A studio microphone has a perforated steel head, and the capsule inside needs protection from dust and the moisture in breath. This part lines the head and must let sound through.

- Head: 55 mm bore, with about 900 holes of 2.5 mm, front and rear.
- Free length in the bore: 91 mm, between a steel ring below and the skirt of the cap above.
- Nearest parts inside: three screw tips that stand up to 1.9 mm above the steel ring and reach 24.3 mm from the axis.
- It goes in from the top, before the cap, and must stay in place with the microphone either way up.
- Quantity: 20,000 a year.

The liner has to stop particles and droplets without standing in the way of sound, so I use open-cell polyurethane foam and keep it thin: 1.5 mm. Its inner face is then 26 mm from the axis, 1.7 mm clear of the screw tips.

It fills the whole 91 mm between ring and cap, so no hole is left uncovered. The outside is 55 mm across, the same as the bore, and it is bonded there so that it can't slip when the microphone hangs upside down.

A moulded foam tube would need its own tool. A flat strip cut on a steel-rule die does the same job: 91 mm wide and about 168 mm long at mid-thickness, rolled up and pushed in until its ends meet.

CAD program (CadQuery, mm):

```python
"""Liner."""

import cadquery as cq

MIC_R = 28.5
SEAM_Z = 85
CAP_Z = 182
HEAD_T, HEAD_H = 1, CAP_Z - SEAM_Z
HEAD_BORE = MIC_R - HEAD_T
CAP_SKIRT = 4
LINER_T = 1.5
HEAD_RING_H = 2
LINER_H = HEAD_H - CAP_SKIRT - HEAD_RING_H
outer = HEAD_BORE
inner = HEAD_BORE - LINER_T
height = LINER_H

result = cq.Workplane("XY").circle(outer).circle(inner).extrude(height)
```
